Two toothed belts in a robot's wrist run between fixed pulleys, so each needs a roller that can be adjusted. The roller is a ball bearing, 20 × 42 × 16. Please design what holds it.

Datum is the flat aluminium wall behind the belt. The wall has one M5 thread, 18 mm deep. The belt is 16 mm wide, with its middle 16.5 mm off the wall, and the bearing must run in line with it. The roller's centre has to shift by at least 5 mm across the belt, and then stay where it is set. The cover's inside is 28 mm off the wall.

The belt pulls with up to 400 N and is bent by 3° on each side of the roller, so the roller feels about 40 N. It runs dry, and the mechanic reaches it only from the front. We need 800 a year, two per arm.

With a single thread to hold it, an eccentric is the simplest way to shift the roller. The pin's 5.5 mm screw hole lies 3 mm off its centre, so turning the pin moves the bearing by up to 6 mm. Tightening the M5 screw clamps the pin on the wall. The belt tries to turn it with only 40 × 3 = 120 N mm, which friction under the pin holds easily. A 3 mm hole in the front takes a pin spanner for setting.

The journal is ground to 19.988 mm, so the bearing slides on by hand. It lies between a 25 mm head in front and a circlip groove behind, which puts its middle 16.5 mm off the wall. The head is 1.5 mm thick and the whole pin 26 mm long, with the screw's head sunk 5 mm, so nothing touches the cover.

I turn it from quenched and tempered 42CrMo4. Beside the counterbore the wall is 2.5 mm thin.

CAD program (OpenSCAD, mm):

```openscad
// Idler pin. z runs out from the wrist's middle plane, along the journal's axis: the wall is at z = 78, the pin's front at z = 104.

$fn = 96;

eps = 0.01;
LEAD = 0.5;  // lead-in on turned edges and milled seats
SNUG = 0.012;
POINT = 140;  // drill point
CLEAR = 5.5;  // M5
CLIP = [19, 1.3];  // circlip groove: diameter, width
B63004 = [20, 42, 16];  // bearing: bore, outside diameter, width

SIDE_W = 19;
SIDE_Z = 85;
CHEEK = [62, 78];
IDLER_THROW = 3;
IDLER_Z = SIDE_Z + (SIDE_W - B63004[2]) / 2;
IDLER_TOP = SIDE_Z + SIDE_W;
HEAD_D = 25;

// Revolves the turned piece, with its lead-ins and its circlip groove.
module turned_pin() {
    r = (B63004[0] - SNUG) / 2;
    head_r = HEAD_D / 2;
    groove_r = CLIP[0] / 2;
    head_z = IDLER_Z + B63004[2];

    rotate_extrude()
        polygon([
            [0, CHEEK[1]],
            [r - LEAD, CHEEK[1]],
            [r, CHEEK[1] + LEAD],
            [r, IDLER_Z - CLIP[1]],
            [groove_r, IDLER_Z - CLIP[1]],
            [groove_r, IDLER_Z],
            [r, IDLER_Z],
            [r, head_z],
            [head_r - LEAD, head_z],
            [head_r, head_z + LEAD],
            [head_r, IDLER_TOP - LEAD],
            [head_r - LEAD, IDLER_TOP],
            [0, IDLER_TOP]
        ]);
}

// A drilled hole, down from z = 0, with the drill's point below its depth.
module drill(d, depth) {
    tip = d / 2 / tan(POINT / 2);
    rotate_extrude()
        polygon([
            [0, -depth - tip],
            [d / 2, -depth],
            [d / 2, eps],
            [0, eps]
        ]);
}

difference() {
    turned_pin();

    // counterbore
    translate([IDLER_THROW, 0, IDLER_TOP - 5])
        cylinder(d = 9, h = 5 + eps);

    // screw hole
    translate([IDLER_THROW, 0, IDLER_TOP])
        drill(CLEAR, IDLER_TOP - CHEEK[1] + 1);

    // spanner hole
    translate([-6, 0, IDLER_TOP])
        drill(3, 4);
}
```
